Under this cover lies a toy's lithium pouch cell. Toy rules say that it opens only with a tool and that its screws stay with it once undone. It must also take a push of 110 N without touching the cell.

Datum: the middle of the opening, on the torso's outer skin; x toward the toy's own left, z up, depth inward. The opening is 55 by 36 mm with 4 mm corners. The skin bows, and lies 2 mm deeper at x ±22.6 than at the middle. The cover should continue it. Round the opening runs a ledge, 1.2 mm wide and 2 mm below the skin. The cell's face is at depth 5.8.

Two M2 brass inserts, 4 mm long, have their faces at depth 9.8, at (22.6, 0) and (−22.6, −4.8). A notch in the shell beside the opening lets a fingernail in. Volume: 100,000 a year.

The ledge sets the thickness: 2 mm, so that the outside runs on with the torso. I leave 0.2 mm of gap all round. The door then rests on the ledge along its whole edge, and a push goes into the shell and not the cell. The unequal heights of the inserts let it fit one way only.

To keep the screws I use M2 by 8 mm screws with thread on the last 3 mm only and a 1.4 mm waist above. The floor of each well has a 1.65 mm hole. The thread is wound through it once and can't fall back out. Under the floor a tube 3.6 mm long reaches down to the insert. It takes in the loosened thread, so that the door can lift off flat, and it stops the screw from bending the door when tightened.

The wells are 4.4 mm wide and sink the heads below the skin. ABS, injection moulded, matches the shell in colour. The wells and tubes all draw in line with the mould.

The part in FreeCAD (millimetres):

```python
"""Battery door. The origin is on the floor under the toy's middle; x and z run as in the brief, and y runs backward, against depth. The brief's datum lies at (0, 45.8, 71.3)."""

import math
import FreeCAD as App
import Part
from FreeCAD import Vector

DRAFT = 0.7  # degrees, on bosses, ribs and pockets
LEAN = 1.2  # degrees, of the skins at their parting line
BODY = [(44, 37.4, 37.6, 3.9), (52, 40.8, 42.2, 3.7), (61, 43.8, 44.9, 3.35), (72, 45.2, 45.8, 3.0), (86, 44, 44.7, 2.75), (100, 41.7, 41.4, 2.55), (107, 40.6, 39.1, 2.4),
        (112, 40.6, 37.6, 2.3), (116, 43, 37.9, 2.15), (123, 49.4, 42, 2.05), (131, 54.2, 47.2, 2.05), (142, 57.4, 51.6, 2.05), (156, 58.4, 53.4, 2.05),
        (170, 56.9, 52.2, 2.05), (183, 52, 47.6, 2.05), (194, 44.2, 40.5, 2.05), (202, 35, 32.3, 2.05), (209, 21.8, 20.2, 2.05), (213, 0, 0, 2.05)]
BAY_W = 55
BAY_H = 36
BAY_Z = 71.3
DOOR_T, DOOR_SEAT, DOOR_FLOOR, DOOR_BOSS = 2, 39.6, 1.2, 36
DOOR_SCREWS = [(22.6, 71.3), (-22.6, 66.5)]  # at two heights, so that the door fits one way only
CAPTIVE = dict(d=2, head=4, hole=1.65)
FORE = Vector(0, -1, 0)
AFT = Vector(0, 1, 0)


def spline(knots, values):
    """The natural cubic spline through the values, as a function of the knots' measure."""
    h = [b - a for a, b in zip(knots, knots[1:])]
    upper, right = [0], [0]
    for i in range(1, len(h)):
        pivot = 2 * (h[i - 1] + h[i]) - h[i - 1] * upper[-1]
        right.append((6 * ((values[i + 1] - values[i]) / h[i] - (values[i] - values[i - 1]) / h[i - 1]) - h[i - 1] * right[-1]) / pivot)
        upper.append(h[i] / pivot)
    bend = [0] * len(knots)
    for i in range(len(h) - 1, 0, -1):
        bend[i] = right[i] - upper[i] * bend[i + 1]

    def at(s):
        i = min(max(sum(k <= s for k in knots) - 1, 0), len(h) - 1)
        t = (s - knots[i]) / h[i]
        return (1 - t) * values[i] + t * values[i + 1] - h[i] ** 2 / 6 * t * (1 - t) * ((2 - t) * bend[i] + (1 + t) * bend[i + 1])
    return at


def laid(rows, wall, count):
    """The rows at even steps along their profile, each moved inward by wall and given its steepness."""
    after = [(z, -half, -b, n) for z, half, b, n in rows[-2:-5:-1]]  # past the pole the profile runs on, mirrored
    rows = rows + after
    knots = [0]
    for p, q in zip(rows, rows[1:]):
        knots.append(knots[-1] + math.hypot(q[0] - p[0], (q[1] - p[1] + q[2] - p[2]) / 2))
    curves = [spline(knots, column) for column in zip(*rows)]
    end, out = knots[-1 - len(after)] - 0.8, []
    for k in range(count):
        s = end * k / (count - 1)
        z, half, b, n = [f(s) for f in curves]
        dz, dh, db, _ = [(f(s + 0.01) - f(s - 0.01)) / 0.02 for f in curves]
        flare = (dh + db) / 2
        lift = wall * flare / math.hypot(dz, flare)
        half -= (wall * math.hypot(dz, dh) - dh * lift) / dz
        b -= (wall * math.hypot(dz, db) - db * lift) / dz
        if half > 0.4 and b > 0.4:
            out.append((z + lift, half, b, n, min(math.hypot(1, flare / dz), 4)))
    return out


def section(z, half, depth, n, steep):
    """The aft half of a level outline, which begins at y = 0 and leans in from there by the draft."""
    steps = 16
    lean = min(math.tan(math.radians(LEAN)) * steep * depth, 0.3 * half)

    def point(t):
        c, s = math.cos(t), math.sin(t)
        size = (abs(c) ** n + abs(s) ** n) ** (1 / n)
        c, s = c / size, s / size
        return Vector((half - lean * s) * c, depth * s, z)
    points, pace = [point(math.pi * k / steps) for k in range(steps + 1)], math.pi / steps
    curve = Part.BSplineCurve()
    curve.interpolate(Points=points, Parameters=[float(k) for k in range(steps + 1)],
                      InitialTangent=Vector(-lean, depth, 0) * pace, FinalTangent=Vector(-lean, -depth, 0) * pace)
    return Part.Wire([curve.toShape(), Part.LineSegment(points[-1], points[0]).toShape()])


def boss(tip, way, d, long, draft=DRAFT):
    """A round post that grows from its tip toward its root."""
    return Part.makeCone(d / 2, d / 2 + long * math.tan(math.radians(draft)), long, Vector(*tip), way)


def bore(mouth, way, d, deep):
    return Part.makeCylinder(d / 2, deep, Vector(*mouth), way)


def rounded(w, h, r, y):
    """A rounded rectangle across y, about the middle of the bay."""
    x, z = w / 2 - r, h / 2 - r
    corners = []
    for k, (cx, cz) in enumerate([(x, z), (-x, z), (-x, -z), (x, -z)]):
        angles = [math.radians(90 * k + a) for a in (0, 45, 90)]
        corners.append([Vector(cx + r * math.cos(a), y, BAY_Z + cz + r * math.sin(a)) for a in angles])
    edges = []
    for p, q in zip(corners, corners[1:] + corners[:1]):
        edges += [Part.Arc(*p).toShape(), Part.LineSegment(p[2], q[0]).toShape()]
    return Part.Wire(edges)


def pad(y, w, h, r, long, draft=DRAFT):
    """A rounded block that narrows away from its plane, toward the front."""
    inset = long * math.tan(math.radians(draft))
    return Part.makeLoft([rounded(w, h, r, y), rounded(w - 2 * inset, h - 2 * inset, r - inset, y - long)], True, True)


def head(wall=0.0):
    """The aft half of head and torso without the ears, wall inside their skin."""
    return Part.makeLoft([section(*row) for row in laid(BODY, wall, 50)], True, False, False, 8)


door = head().common(pad(48, BAY_W - 0.4, BAY_H - 0.4, 3.8, 14))
door = door.cut(head(DOOR_T))
# Two screw wells. The hole in each floor is narrower than the thread, which keeps the screw; the tube under it takes the thread when it is undone.
inner = head(0.8)
for x, z in DOOR_SCREWS:
    door = door.fuse([boss((x, DOOR_SEAT, z), AFT, 6.4, 6).common(inner),
                      boss((x, DOOR_BOSS, z), AFT, 4.6, DOOR_SEAT - DOOR_BOSS)]).removeSplitter()
    door = door.cut([boss((x, DOOR_SEAT + DOOR_FLOOR, z), AFT, CAPTIVE["head"] + 0.4, 6),
                     bore((x, DOOR_SEAT, z), AFT, CAPTIVE["hole"], DOOR_FLOOR),
                     boss((x, DOOR_SEAT, z), FORE, CAPTIVE["d"] + 0.4, DOOR_SEAT - DOOR_BOSS)])

result = door.removeSplitter()
Part.show(result)
```
